A delivery robot's electronics need a floor 190 mm above the ground, under a plastic dome. From the axle's middle (x forward, y left), it rests on four welded flanges, on a strip of each from x ±137.5 to ±208.5 and y ±152 to ±171, and is held by M6 screws at (±155, ±162) and (±191, ±162). The dome's inner wall at that height is 570 mm across and runs from x -313 to 440. A battery of 306 x 272 mm stands up through the middle, and at each of four posts a 90 x 45 mm drain duct passes through, centred on (163.5, ±194) and (-182.5, ±194). About 4 kg of units are fixed with M4 screws; they give off heat, and a fan at (191, -70) draws air from below. Someone may lean on the nose with 300 N. The dome is held by M5 screws that come up through the floor at (±112, ±252) into blocks on its wall. An inner shell hangs below by M4 screws at (160, ±248), (-40, ±252) and (-286, ±158), and two cameras by M4 screws at (370, ±88) and (358, ±122). A strap over the battery takes M4 screws at (±177, ±11), and a circuit board stands on six M3 standoffs. One per robot, 100 a year.

Many small units need a flat, stiff, heat-spreading floor that takes their screws directly. Laser-cut 5052 aluminium, 4.76 mm thick, gives M4 screws more than six threads, so nothing needs a nut underneath. It is anodised black.

- The outline follows the dome's wall about 4 mm inside it. The fan's air leaves by that gap.
- The battery's window is 312 x 278 mm, 3 mm clear on each side, so it also keeps the battery from sliding far.
- The duct openings have 0.2 mm of play a side, narrow enough to seal.
- Five slots, 8 mm wide, lie under the fan.
- Leaning on the nose acts about 228 mm ahead of the flanges, which hold the deck there only on two strips 19 mm wide, so the bending gathers at them. If 80 mm of plate works at each, that gives 68,400 / 604 = 113 MPa; 5052-H32 yields at about 160 MPa. The 80 mm is an estimate, so press the first deck's nose with 300 N and see that it springs back.
- 30 mm holes take grommets for the cables that come up from below.

CAD program (FreeCAD, mm):

```python
"""Deck. X and Y are measured from the axle's middle; Z = 0 is the deck's underside, 190 mm above the ground."""

import math

import FreeCAD as App
import Part
from FreeCAD import Vector

SIDES = (1, -1)  # left, right
PLATE = 4.76
WALL = 2.7  # the dome's; a sheet of about 4 thins to this over the form
SHELL_Z, SHELL_PLAN = 157, (294, 452, 270, 158, -322, 130)
SHOULDER_Z, SHOULDER_PLAN = 252, (278, 430, 256, 158, -306, 116)
BAND_TOP = 190
POST_X = 173
POST_Y = 194
POSTS = [(x * POST_X, y * POST_Y) for x in SIDES for y in SIDES]


def corners(x, y):
    """Four points, symmetric about the origin."""
    return [(a * x, b * y) for a in SIDES for b in SIDES]


def paired(points):
    """Points on the left, each followed by its twin on the right."""
    return [(x, side * y) for x, y in points for side in SIDES]


FLANGE_SCREWS = [(-18, -32), (18, -32)]
DECK_TOP, DECK_GAP = BAND_TOP + PLATE, 4
SLEEVE_L = 90
SLEEVE_W = 45
SLEEVE_R = 4
SLEEVE_BEHIND = 9.5
SLEEVE_GAP = 0.2
SLEEVES = [(x - SLEEVE_BEHIND, y) for x, y in POSTS]
BAND_SCREWS = paired([(160, 248), (-40, 252), (-286, 158)])
BLOCKS = paired([(112, 252), (-112, 252)])
GROMMET_HOLE = 30
MOTOR_GROMMETS, BAY_GROMMETS, NOSE_GROMMET = paired([(-217, 48)]), paired([(-244, 22)]), (322, 0)
DECK_GROMMETS = [*MOTOR_GROMMETS, *BAY_GROMMETS, NOSE_GROMMET]
BATTERY_L = 306
BATTERY_W = 272
BAR_SCREW_X = 177
BAR_SCREW_Y = 11
CAMERA_X = 328
CAMERA_Y = 92
CAMERA_TURN = 20
HANGER_SCREWS = [(38, -18), (38, 18)]
EAR = 12
UNITS = {
    "Servo drive": (110, 70, 30, 4, [(-28, 200, 0), (-28, -200, 0)]),
    "Contactor": (40, 36, 44, 2, [(98, -200, 90), (60, -200, 90)]),
    "Precharge resistor": (28, 16, 14, 2, [(60, -250, 0)]),
    "Computer": (150, 104, 48, 4, [(277, -108, 90)]),
    "Converter": (70, 52, 22, 2, [(370, 0, 90)]),
    "Router": (70, 64, 25, 2, [(-262, 168, 90)]),
    "Inertial sensor": (30, 30, 12, 2, [(414, 0, 90)]),
    "Minus bar": (60, 24, 14, 2, [(-252, -196, 90)]),
    # In a row at the tail
    "Battery socket": (37, 40, 18, 2, [(-274, -62, 0)]),
    "Main fuse": (40, 30, 28, 2, [(-284, -2, 90)]),
    "Fuse block": (48, 30, 26, 2, [(-284, 72, 90)]),
}
FAN_AT = (191, -70)
FAN_HOLES = corners(25, 25)
VENT_W, VENT_PITCH, VENT_LENGTHS = 8, 12, (28, 50, 56, 50, 28)
DIN_RAIL_AT = (78, 203)
DIN_RAIL_SCREWS = (-22, 22)
GUIDES, CROSS_GUIDE_X, GUIDE_SCREW = paired([(-60, 151), (115, 151)]), 205, 13
BOARD_AT = (275, 100)
BOARD_HOLES = [*corners(45, 70), (45, 0), (-45, 0)]


def ear_holes(name):
    length, width, _, screws, _ = UNITS[name]
    return corners((length + EAR) / 2, width / 2 - 7) if screws == 4 else [((length + EAR) / 2, 0), (-(length + EAR) / 2, 0)]


def location(x, y, z, turn):
    """A place turned about the vertical."""
    return App.Placement(Vector(x, y, z), App.Rotation(Vector(0, 0, 1), turn))


def unit_places(name):
    return [location(x, y, DECK_TOP, turn) for x, y, turn in UNITS[name][4]]


def spots(places, points):
    """Where points of each placed copy lie in plan."""
    return [tuple(place.multVec(Vector(*point, 0)))[:2] for place in places for point in points]


def at_plan(points, z=0, mirrored=False):
    """Places at points of the plan; mirrored: those on the right are turned half round."""
    return [location(x, y, z, 180 if mirrored and y < 0 else 0) for x, y in points]


CAMERA_PLACES = [location(CAMERA_X, side * CAMERA_Y, BAND_TOP, side * CAMERA_TURN) for side in SIDES]
UNIT_SCREWS = [p for name in UNITS for p in spots(unit_places(name), ear_holes(name))]
RAIL_SCREWS = [(DIN_RAIL_AT[0] + x, DIN_RAIL_AT[1]) for x in DIN_RAIL_SCREWS]
GUIDE_PLACES = at_plan(GUIDES, DECK_TOP) + [location(end * CROSS_GUIDE_X, 0, DECK_TOP, 90) for end in SIDES]
GUIDE_SCREWS = spots(GUIDE_PLACES, [(GUIDE_SCREW, 0)])
DECK_SCREWS = spots(at_plan(POSTS, mirrored=True), FLANGE_SCREWS)
BAR_SCREWS = corners(BAR_SCREW_X, BAR_SCREW_Y)
FAN_SCREWS = spots(at_plan([FAN_AT]), FAN_HOLES)
STANDOFFS = spots(at_plan([BOARD_AT]), BOARD_HOLES)
DECK_TAPS = {3: STANDOFFS, 4: UNIT_SCREWS + RAIL_SCREWS + GUIDE_SCREWS + spots(CAMERA_PLACES, HANGER_SCREWS) + BAND_SCREWS + BAR_SCREWS + FAN_SCREWS}


def line(a, b):
    return Part.LineSegment(Vector(*a), Vector(*b)).toShape()


def arc(a, middle, b):
    return Part.Arc(Vector(*a), Vector(*middle), Vector(*b)).toShape()


def plan(row, inset=0):
    """The base's outline at one height: round nose, a straight run to the crease, flat flanks and a blunt tail."""
    half, nose, radius, crease, tail, corner = row
    centre = nose - radius
    turn = math.atan2(half, crease - centre) - math.acos(radius / math.hypot(crease - centre, half))
    crease -= inset * math.tan(math.pi / 4 - turn / 2)
    half, radius, tail, corner = half - inset, radius - inset, tail + inset, corner - inset
    x, y = centre + radius * math.cos(turn), radius * math.sin(turn)
    bulge = corner * (1 - math.sqrt(0.5))
    return Part.Face(Part.Wire([
        arc((x, -y), (centre + radius, 0), (x, y)),
        line((x, y), (crease, half)),
        line((crease, half), (tail + corner, half)),
        arc((tail + corner, half), (tail + bulge, half - bulge), (tail, half - corner)),
        line((tail, half - corner), (tail, corner - half)),
        arc((tail, corner - half), (tail + bulge, bulge - half), (tail + corner, -half)),
        line((tail + corner, -half), (crease, -half)),
        line((crease, -half), (x, -y)),
    ]))


def between(a, b, share):
    return tuple(p + (q - p) * share for p, q in zip(a, b))


def wall_row(z):
    """Height and plan of the dome's leaning wall."""
    return between((SHELL_Z, *SHELL_PLAN), (SHOULDER_Z, *SHOULDER_PLAN), (z - SHELL_Z) / (SHOULDER_Z - SHELL_Z))


def rounded_block(x, y, length, width, radius):
    """A block as thick as the plate, centred on a point of the plan, with rounded upright edges."""
    block = Part.makeBox(length, width, PLATE, Vector(x - length / 2, y - width / 2, 0))
    return block.makeFillet(radius, [e for e in block.Edges if e.BoundBox.ZLength > PLATE / 2])


def slot(x, y, length, width):
    """A round-ended slot along X, centred on a point of the plan."""
    r = width / 2
    a, b = x - length / 2 + r, x + length / 2 - r
    wire = Part.Wire([
        line((a, y - r), (b, y - r)),
        arc((b, y - r), (b + r, y), (b, y + r)),
        line((b, y + r), (a, y + r)),
        arc((a, y + r), (a - r, y), (a, y - r)),
    ])
    return Part.Face(wire).extrude(Vector(0, 0, PLATE))


def holes(points, d):
    return [Part.makeCylinder(d / 2, PLATE, Vector(x, y, 0)) for x, y in points]


def deck_openings():
    """The battery's window, duct openings, clearance and grommet holes, and the fan's slots."""
    openings = [rounded_block(0, 0, BATTERY_L + 6, BATTERY_W + 6, 8)]
    for x, y in SLEEVES:
        openings.append(rounded_block(x, y, SLEEVE_L + 2 * SLEEVE_GAP, SLEEVE_W + 2 * SLEEVE_GAP, SLEEVE_R + SLEEVE_GAP))
    for points, d in ((DECK_SCREWS, 7), (BLOCKS, 7), (DECK_GROMMETS, GROMMET_HOLE)):
        openings += holes(points, d)
    for k, length in enumerate(VENT_LENGTHS, -2):
        openings.append(slot(FAN_AT[0], FAN_AT[1] + k * VENT_PITCH, length, VENT_W))
    return openings


blank = plan(wall_row(DECK_TOP)[1:], WALL + DECK_GAP)
piece = blank.extrude(Vector(0, 0, PLATE)).cut(deck_openings())
for size, points in DECK_TAPS.items():
    piece = piece.cut(holes(points, size))

result = piece
Part.show(result)
```
